Front of a shaker's case, with a sloping housing for its controls at the right. Origin: middle of the pan's front wall, on its outer face, at bench height; y forward, z up.

- Pan: eight 3.5 mm tapping screws come from inside at x ±80 and ±220, z 24 and 76.
- Cover: 496 wide, from z 10 to z 89, front face at y 1.7.
- Control plate: 190.4 × 68.4, rim 2 thick on 1 mm sealing tape. Face centre at x 148, y 52.6, z 77.8, sloping down 17° to the front. Controls hang 23 below it.
- Tray closing the housing from below: 184 wide, rim at z 47, reaching y 67, screwed to the control plate.
- Cable enters at x 116, z 57.
- Not beyond y 100. Flame-retardant; spills, ethanol; 5 V inside.
- Yearly need: 1,000.

Strip and console in one piece leave no joint for spills, and the shape suits moulding in flame-retardant ABS. Walls are 3 mm with 1° of draft, or 0.7° on the strip's top and underside; the ledge under the control plate is thinner, at 1.2 mm. The panel is open at the rear, so the core withdraws that way.

The control plate lies in a recess 191 × 69 mm and 3 mm deep, on a ledge 3 mm wide that takes the tape. The recess faces upwards, across the pull, so it needs one slide. Its rear wall is upright to let that slide lift. A beam runs behind the recess.

Eight bosses along the pull take the screws from inside, so none shows. They have 2.9 mm pilot holes and stand on the pan's wall, and each is tied to the nearer edge by a 2 mm rib. The panel's rear edge stays 0.5 mm clear of the cover. An opening 177 mm wide in the console's underside leaves a seat for the tray's rim.

CAD program (CadQuery, mm):

```python
"""Front panel.

The origin lies on the bench, 248.3 mm behind the outer face of the pan's front wall.
x runs to the right, y to the rear and z up, so the brief's y is -248.3 - y.
"""

from math import cos, radians, sin, tan
import cadquery as cq

WIDTH, DEPTH, HEIGHT = 496, 500, 120
FLOOR_Z, DECK_Z = 10, 89
COVER_T = 1.21
PAN_FRONT = COVER_T + 0.5 - DEPTH / 2
PANEL_Y, SEAM, WALL, DRAFT = -265, 0.5, 3, 1
CONSOLE_W, CONSOLE_L, SLOPE, CHIN_Z = 200, 75, 17, 47
CONSOLE_X = (WIDTH - CONSOLE_W) / 2
CONSOLE = cq.Plane((CONSOLE_X, PANEL_Y, DECK_Z - 0.2), (1, 0, 0), (0, -sin(radians(SLOPE)), cos(radians(SLOPE))))
PANEL_SCREWS = {(x, z): 18 if x > 0 and z > CHIN_Z else 13 for x in (-220, -80, 80, 220) for z in (24, 76)}  # with their bosses' lengths forward of the cover's front face
FASCIA, FASCIA_Y, FASCIA_T, LEDGE = (191, 69), -37.5, 3, 3
TRAY_HALF = 92


def on_console(x, y, z=0):
    return CONSOLE.toWorldCoords((x, y, z)).toTuple()


def panel_body(inset):
    """Front strip and console as one solid, open-ended at the rear and drafted toward the front."""
    lean, back, half = tan(radians(DRAFT)), -DEPTH / 2 + 10, WIDTH / 2
    nose = on_console(0, -CONSOLE_L)[1:]
    chin_z = CHIN_Z + 65 * lean
    chin = (nose[0] + (nose[1] - chin_z) * tan(radians(SLOPE)), chin_z)
    root = half - 15 * lean
    left = half - CONSOLE_W
    side = cq.Workplane("YZ").polyline([
        (back, FLOOR_Z - 0.1), (back, DECK_Z + 0.1), on_console(0, 0)[1:], nose, chin,
        (PANEL_Y, CHIN_Z), (PANEL_Y, FLOOR_Z + 0.2),
    ]).close()
    plan = cq.Workplane("XY").polyline([
        (-half - 10 * lean, back), (-root, PANEL_Y), (left, PANEL_Y), (left + 80 * lean, PANEL_Y - 80),
        (root - 80 * lean, PANEL_Y - 80), (half + 10 * lean, back),
    ]).close()
    if inset:
        side = side.offset2D(-inset, "intersection")
        plan = plan.offset2D(-inset, "intersection")
    body = side.extrude(WIDTH, both=True).intersect(plan.extrude(HEIGHT))
    if not inset:
        body = body.edges().filter(lambda e: e.Center().z > CHIN_Z + 2 and e.Center().y < back - 1).fillet(1.5)
    return body


def fascia_opening():
    """The fascia's recess and the opening within its ledge; their rear walls are upright, for a slide that lifts."""
    opening = cq.Workplane("XY")
    for inset, depth in ((0, FASCIA_T), (LEDGE, 18)):
        front, rear = FASCIA_Y - FASCIA[1] / 2 + inset, FASCIA_Y + FASCIA[1] / 2 - inset
        corners = [(front, 100), (front, -depth), *[(rear + (z + FASCIA_T) * tan(radians(SLOPE + 1)), z) for z in (-depth, 80)]]
        step = (
            cq.Workplane("YZ", origin=(CONSOLE_X, 0, 0))
            .polyline([on_console(0, *corner)[1:] for corner in corners])
            .close()
            .extrude(FASCIA[0] / 2 - inset, both=True)
        )
        opening = opening.add(step) if not opening.vals() or inset == 0 else opening.union(step)
    return opening


def chin_opening():
    wide, length = TRAY_HALF - 3.5, 55
    narrow = wide - length * tan(radians(DRAFT))
    return (
        cq.Workplane("XY", origin=(CONSOLE_X, PANEL_Y - 20, CHIN_Z - 0.5))
        .polyline([(-narrow, -length / 2), (narrow, -length / 2), (wide, length / 2), (-wide, length / 2)])
        .close()
        .extrude(8)
    )


def panel_room():
    # wall 4.2 thick round the fascia, so that its recess leaves a ledge 1.2 thick
    ledge_wall = (
        cq.Workplane(CONSOLE)
        .moveTo(0, -CONSOLE_L)
        .rect(CONSOLE_W + 10, 2 * CONSOLE_L)
        .extrude(-FASCIA_T - 1.2)
    )
    return panel_body(WALL).cut(ledge_wall)


behind_seam = (
    cq.Workplane("XZ", origin=(0, -DEPTH / 2 - SEAM, 0))
    .rect(2 * WIDTH, 2 * HEIGHT)
    .extrude(-20)
)
panel = panel_body(0).cut(panel_room()).cut(behind_seam)

# beam behind the fascia
panel = panel.union(
    cq.Workplane("XY", origin=(CONSOLE_X, PANEL_Y - 4, DECK_Z - 3.5 - 14))
    .box(FASCIA[0] - 2 * LEDGE - 2, 4.6, 14, centered=(True, True, False))
)

for (x, z), length in PANEL_SCREWS.items():  # bosses, each tied to the nearer lip
    lip = DECK_Z - 1.5 if z > CHIN_Z else FLOOR_Z + 1.5
    reach = length + DEPTH / 2 + PAN_FRONT
    root_y = -DEPTH / 2 - length
    rib = (
        cq.Workplane("ZX", origin=(x, root_y, (z + lip) / 2))
        .rect(abs(lip - z), 2)
        .extrude(length - SEAM, taper=DRAFT)
    )
    boss = cq.Workplane("ZX", origin=(x, root_y, z)).circle(3.9).extrude(reach, taper=DRAFT)
    pilot = cq.Workplane("XZ", origin=(x, PAN_FRONT, z)).circle(1.47).extrude(reach - 0.5, taper=DRAFT / 2)
    panel = panel.union(rib).union(boss).cut(pilot)

result = panel.cut(fascia_opening()).cut(chin_opening())
```
